On a small robot motor's shaft, a slipping brake clutch is a stack of washers under a wave spring. This part closes the stack, sets the spring's height and carries the motor's magnetic encoder ring. It sits on the shaft's 13.04 mm ground end and rests on the neck of a hub, 18.4 mm across; count heights from there. The spring, 18.8 to 23.4 mm wide, stands on a washer at -0.28 and must work at 1.4 mm, where it pushes with up to 53 N. The encoder ring is 16 mm in the bore and 1.8 mm thick, and its reader's face stands at 4.6, about 0.5 mm above the ring. The shaft ends at 4.12. Speeds reach 6,060 rpm, and nothing may work loose. Four per robot, 10,000 a year.

Heights settle this part. The spring starts at -0.28 and needs 1.4 mm, so the face above it lies at 1.12. The encoder ring's top belongs near 4.1, so its underside lies at 2.32. Between the two remains a flange 1.2 mm thick and 24 mm across, which covers the whole spring.

Below it a neck of 18.4 mm continues the hub's and keeps the spring centred. Pressed down until it meets the hub, the collar sets the spring's height without any adjustment. Above the flange, a seat of 15.96 mm by 1.8 mm centres the glued encoder ring.

Only the press fit holds against the spring, so the 13 mm bore is kept to H7. At its largest, 13.018 mm, it is still 0.022 mm under the shaft's nominal size.

All faces are round and small, so free-cutting steel bar on an automatic lathe suits 10,000 a year.

The part in CadQuery (millimetres):

```python
"""Light brake collar."""

import cadquery as cq

PILOT_PLAY = 0.04  # comes off a spigot, or a seat that is glued
CLUTCH_ROOM, LINING = 1.4, 0.5  # working height of the brake's wave spring; a friction washer
HUB_FLANGE = 1.2
HUB_NECK = 2.8
STAR = 1.52
CLUTCH = STAR + 2 * LINING + CLUTCH_ROOM
ENCODER_RING = 1.8


class ShaftSize:
    """A motor shaft with the bearings, brake and encoders that ride on it"""

    def __init__(self, inner_ring_d, bearing_d, nose_d):
        self.bearing_d = bearing_d
        self.nose_d = nose_d
        self.neck_d = inner_ring_d + 0.5
        self.ring_seat_d = nose_d + 3


LIGHT = ShaftSize(inner_ring_d=17.9, bearing_d=24, nose_d=13)

s = LIGHT

bore, neck, seat, flange = s.nose_d / 2, s.neck_d / 2, (s.ring_seat_d - PILOT_PLAY) / 2, s.bearing_d / 2
low = CLUTCH - HUB_NECK
high, top = low + HUB_FLANGE, low + HUB_FLANGE + ENCODER_RING
chamfer = 0.3

result = (
    cq.Workplane("XZ")
    .polyline([
        (bore, chamfer),
        (bore + chamfer, 0),
        (neck - chamfer, 0),
        (neck, chamfer),
        (neck, low),
        (flange, low),
        (flange, high),
        (seat, high),
        (seat, top - chamfer),
        (seat - chamfer, top),
        (bore, top),
    ])
    .close()
    .revolve(360, (0, 0, 0), (0, 1, 0))
)
```
